Each rotor of a cargo drone has a guard on five sides of an octagon. This is the middle, outermost side, and it ties the two next to it together. Datum: motor axis, with z measured from the arm's centre plane towards the rotor; mm.
- Blades sweep a radius of 285 between z = 100 and 130, upper and lower rotors taken together.
- The adjoining sides, turned ±45 degrees, have a 3 thick foot flange from radius 308 to 325, underside at z = 79, and walls whose inner face runs from radius 322 at z = 82 to 326 at z = 129. They are bonded here and screwed through the flange, 314 out and 120 along from each one's middle.
- One 12 x 8 tube supports it, ending at radius 325, z = 76, rising outward at 16 degrees; a 2.9 tapping screw crosses it 12 from the end.
- A 50 N knock inward at z = 104.
- Outdoors; 80 a year.

The shape combines a band, mitred corners and an angled socket, which at 80 a year suits sintered nylon: no mould, and enough give to take a knock.

The wall is about 3 mm thick and flares to a lip at radius 337, which stiffens its free edge. The 17 mm wide foot flange works as a beam between corners and strut. Two slots 32 mm high save mass; a rib 14 mm wide stands between them, above the strut. The knock acts 28 mm above the tube's end: 1.4 N m on a section 14 x 9 mm, about 7 MPa.

The socket grips 20 mm of tube, and the cross screw draws the tube against one wall. At each end a 2 mm lap backs the joint from inside, and a 6.5 mm ledge sets the neighbour's height and takes its screw. The nearest point at blade level is about 38 mm from the tips.

CAD program (CadQuery, mm):

```python
"""Guard centre."""

import math
import cadquery as cq

MOTOR_R = 575
GLUE = 0.2
BAND_R, FOOT_R, FOOT_Z, FOOT_T = 322, 308, 79, 3  # the foot flange carries a knock to the struts
FOOT_TOP, LEDGE_TOP = FOOT_Z + FOOT_T, FOOT_Z + FOOT_T + 6.5
BAND_SECTION = [(FOOT_R, FOOT_Z), (325, FOOT_Z), (329, 126), (337, 132), (337, 136), (331, 136), (326, 129), (BAND_R, FOOT_TOP), (FOOT_R, FOOT_TOP)]
LAP_SECTION = [(BAND_R - 2, FOOT_TOP), (BAND_R, FOOT_TOP), (326, 129), (324, 129)]
LEDGE_SECTION = [(FOOT_R, FOOT_TOP), (BAND_R, FOOT_TOP), (BAND_R - 1, LEDGE_TOP), (FOOT_R, LEDGE_TOP)]
LAP_W = 12
SLOT_Z = 104
SLOT_H = 32
LEDGE_W, LEDGE_SCREW = 20, (314, 120)
TAPPING_CLEAR, TAPPING_PILOT = 3.2, 2.4
CENTRE_SLOTS = [(-69, 82), (69, 82)]
RIB_SECTION, RIB_W = [(320, 72), (329, 72), (332.5, 130), (325, 128)], 14
STRUT_W = 12
STRUT_H = 8
STRUT_GRIP = 20
STRUT_SCREW, SOCKET_W = 12, STRUT_W + 4.4
CENTRE_STRUT = ((654, 0, 6), (900, 0, 76))
NODE_WALL = 3
SIDES = (1, -1)
MITRE = math.tan(math.pi / 8)


def both_sides(half):
    """A closed outline from its left half."""
    return [*half, *[(x, -y) for x, y in reversed(half) if y]]


def band_side(section, turn, y_from=-150, y_to=150):
    """A stretch of the side that faces turn degrees from the arm's line, mitred at the corners."""
    wedge = cq.Workplane("XY").polyline([(0, 0), (400, -400 * MITRE), (400, 400 * MITRE)]).close().extrude(200)
    return (
        cq.Workplane("XZ", origin=(0, y_to, 0))
        .polyline(section)
        .close()
        .extrude(y_to - y_from)
        .intersect(wedge)
        .rotate((0, 0, 0), (0, 0, 1), turn)
    )


def band_slot(y, length):
    points = both_sides([(length / 2 + 4, 0), (length / 2 - 12, SLOT_H / 2), (12 - length / 2, SLOT_H / 2), (-length / 2 - 4, 0)])
    shape = cq.Sketch().polygon([*points, points[0]]).vertices().fillet(13)
    return cq.Workplane("YZ", origin=(0, y, SLOT_Z)).placeSketch(shape).extrude(400)


def corner_lap(body, side):
    """Backs the corner. The next panel is bonded to its lap, and screwed to the ledge that sets its height."""
    for section, width in ((LAP_SECTION, LAP_W), (LEDGE_SECTION, LEDGE_W)):
        reach = BAND_R * MITRE - width
        body = body.union(band_side(section, 0, *sorted((side * reach, side * 150))))
        body = body.union(band_side(section, side * 45, *sorted((-side * reach, -side * 150))))
    screw = (
        cq.Workplane("XY", origin=(LEDGE_SCREW[0], -side * LEDGE_SCREW[1], FOOT_Z))
        .circle(TAPPING_PILOT / 2)
        .extrude(LEDGE_TOP - FOOT_Z)
        .rotate((0, 0, 0), (0, 0, 1), side * 45)
    )
    return body.cut(screw)


def far_socket(ends):
    """The plane of the strut's far end; the strut leaves along its normal."""
    a, b = (cq.Vector(*end) for end in ends)
    end = a + (b - a).normalized() * round(math.dist(*ends)) - cq.Vector(MOTOR_R, 0, 0)
    return cq.Plane(origin=end, xDir=(0, -1, 0), normal=a - b)


def strut_socket(body, place, width=SOCKET_W, height=STRUT_H + 4.4, grip=STRUT_GRIP):
    """Takes a strut's end at its origin; the strut leaves along z, and a cross screw draws it against one wall."""
    block = cq.Workplane(place).workplane(offset=-NODE_WALL).rect(width, height).extrude(grip + NODE_WALL)
    strut = cq.Workplane(place).rect(STRUT_W + GLUE, STRUT_H + GLUE).extrude(3 * grip)
    screw = cq.Plane(
        origin=place.toWorldCoords((SOCKET_W / 2, 0, STRUT_SCREW)),
        xDir=place.zDir,
        normal=place.xDir,
    )
    hole = cq.Workplane(screw).circle(TAPPING_CLEAR / 2).extrude(-width)
    head = cq.Workplane(screw).circle(6 / 2).extrude(width)
    return body.union(block).cut(strut).cut(hole).cut(head)


part = band_side(BAND_SECTION, 0)
for y, length in CENTRE_SLOTS:
    part = part.cut(band_slot(y, length))
for s in SIDES:
    part = corner_lap(part, s)
part = part.union(band_side(RIB_SECTION, 0, -RIB_W / 2, RIB_W / 2))
part = strut_socket(part, far_socket(CENTRE_STRUT))

result = part
```
